This ring joins a robot's hollow roll shaft to its forearm and runs in the front bearing. Measure forward from the bearing's rear face; angles are as seen from the forearm.

- Bearing 6822: bore 110, from 0 to 16. Shaft seal for 145 mm: 21 to 29.
- Shaft: 76 mm end reaching to 4; eight M5 threads on a 65 mm circle from 22.5°, 4 mm pin at 0°.
- Forearm: 145 mm bore from 31 to its seat at 66. Five M5 clearance holes on a 132 circle at 63°, 99°, 135°, 171° and 207°; 4 mm pin hole at 27° on the same circle. Three radial M6 clearance holes at 47, at 290°, 320° and 350°.
- A 50 mm way for the torch cable, and a 28 × 13 opening for motor leads, 46 mm out at 270°.

Loads: 250 N m bending, 92 N m torque. 300 a year.

Bearing seat, seal track and forearm pilot must run true to each other, so I turn all three in one chucking, from 7075-T6. The ring is left bare, though a seal lip runs on it; the wear of that track is to be tested.

The outside steps from 110.03 mm, a press fit in the bearing, over a 120 mm shoulder to 144.9 mm. That last diameter serves both as seal track and as forearm pilot. Inside, an 18 mm web with the 50 mm cable way carries the eight shaft screws; in front of it the bore opens to 76 mm so they can be reached.

The forearm is held by five axial M5 and three radial M6 threads. The peak torque is only 92 / 0.066 = 1.4 kN round the 132 mm circle. Bending asks more, as the M5 screws all sit towards one side. At worst the forearm tilts about the ring's rim near 122°. With the M6 screws left out, the farthest M5, 67 mm from that edge, then takes 250 × 0.067 / 0.0070 = 2.4 kN, where 0.0070 m² is the sum of the five squared distances. A class 12.9 M5 has a proof load of 13.8 kN, so the joint has plenty in hand.

The lead opening is milled from both ends. It is the tight spot: about 1.5 mm of metal is left to the 76 mm bore, and little more under the bearing seat.

The model, in FreeCAD:

```python
"""Roll ring."""

import FreeCAD as App
import Part
from FreeCAD import Vector
from math import cos, radians, sin, tan

FOREARM_LENGTH = 705
LEAD_IN = 0.5
TIGHT = 0.02  # comes off a hole that a pin or bearing is pressed into
TUBE_FRONT = -251
ROLL_BEARING_X = -221
ROLL_RING_X = -287
ROLL_LAND_X = TUBE_FRONT + 12
ROLL_BORE = 50
PITCH = {3: 0.5, 4: 0.7, 5: 0.8, 6: 1.0, 8: 1.25, 10: 1.5, 12: 1.75, 16: 2.0}
CLEAR = {3: 3.4, 4: 4.5, 5: 5.5, 6: 6.6, 8: 9, 10: 11, 12: 13.5}


def polar(radius, angle):
    return radius * cos(radians(angle)), radius * sin(radians(angle))


def ring(diameter, count, start=0):
    return [polar(diameter / 2, start + 360 * k / count) for k in range(count)]


def revolved(points):
    """An outline in (radius, z), revolved about z."""
    corners = [Vector(r, 0, z) for r, z in points]
    face = Part.Face(Part.makePolygon(corners + corners[:1]))
    return face.revolve(Vector(0, 0, 0), Vector(0, 0, 1), 360)


def contour(steps, inside=False):
    """The (radius, z) line along steps, with a lead-in on every edge that stands out."""
    sign, start, points = -1 if inside else 1, 0, []
    for k, (d, end) in enumerate(steps):
        drops = [sign * (d - steps[n][0]) / 2 if 0 <= n < len(steps) else d for n in (k - 1, k + 1)]
        first, last = (LEAD_IN if drop > 3 * LEAD_IN else 0 for drop in drops)
        points += [(d / 2 - sign * first, start), (d / 2, start + first)] if first else [(d / 2, start)]
        points += [(d / 2, end - last), (d / 2 - sign * last, end)] if last else [(d / 2, end)]
        start = end
    return points


def tap_drill(size):
    return round(size - PITCH[size] + 0.01, 1) if size != 12 else 10.2


def stepped_hole(r, depth, core, deep):
    """A hole down from the origin, with its narrower core drilled deeper."""
    return revolved([(0, -deep - core * tan(radians(20))), (core, -deep), (core, -depth), (r, -depth), (r, 0), (0, 0)])


def tap(size, depth):
    return stepped_hole(size / 2, depth, tap_drill(size) / 2, depth + 2 * PITCH[size])


def pin(size, depth):
    return stepped_hole(size / 2, depth, size / 2 - 0.1, depth + 1)


HUB_SEAT = ROLL_RING_X + FOREARM_LENGTH
HUB_CIRCLE = 132
HUB_SCREWS, HUB_DOWEL = [polar(HUB_CIRCLE / 2, 153 + 36 * k) for k in range(5)], polar(HUB_CIRCLE / 2, -27)  # by the forearm's angles, which run the other way; the cuts below mirror them
RIM_SCREW_X = 437
RIM_ANGLES = (10, 40, 70)
LEAD_HOLE, LEAD_SLOT = (0, 46), (28, 13, 5)  # passes a motor plug beside three leads

RING_SCREWS, RING_DOWEL = ring(65, 8, 22.5), (32.5, 0)
RING_L = ROLL_BEARING_X - ROLL_RING_X
RING_D = 144.9
outside = [(110.03, 16), (120, ROLL_BEARING_X - ROLL_LAND_X), (RING_D, RING_L)]  # 110 m6 for bearing 6822
inside = [(76, 4), (ROLL_BORE, 22), (76, RING_L)]

blank = revolved(contour(outside) + contour(inside, True)[::-1])

# shaft screws
cuts = [Part.makeCylinder(CLEAR[5] / 2, 22 - 4, Vector(x, y, 4)) for x, y in RING_SCREWS]

# shaft dowel
cuts.append(Part.makeCylinder(4 / 2, 22 - 4, Vector(*RING_DOWEL, 4)))

# lead way
width, height, corner = LEAD_SLOT
slot = Part.makeBox(width, height, RING_L, Vector(-width / 2, -LEAD_HOLE[1] - height / 2, 0))
cuts.append(slot.makeFillet(corner, [e for e in slot.Edges if abs(e.Length - RING_L) < 1e-6]))

# forearm dowel
cuts.append(pin(4 - TIGHT, 5).translated(Vector(HUB_DOWEL[0], -HUB_DOWEL[1], RING_L)))

# rim screw
for angle in RIM_ANGLES:
    x, y = polar(RING_D / 2, -angle)
    place = App.Placement(Vector(x, y, RING_L + HUB_SEAT - RIM_SCREW_X), App.Rotation(Vector(0, 0, 1), Vector(x, y, 0)))
    cuts.append(tap(6, 14).transformed(place.toMatrix()))

# forearm screws
cuts += [tap(5, 13).translated(Vector(u, -v, RING_L)) for u, v in HUB_SCREWS]

result = blank.cut(cuts).removeSplitter()
Part.show(result)
```
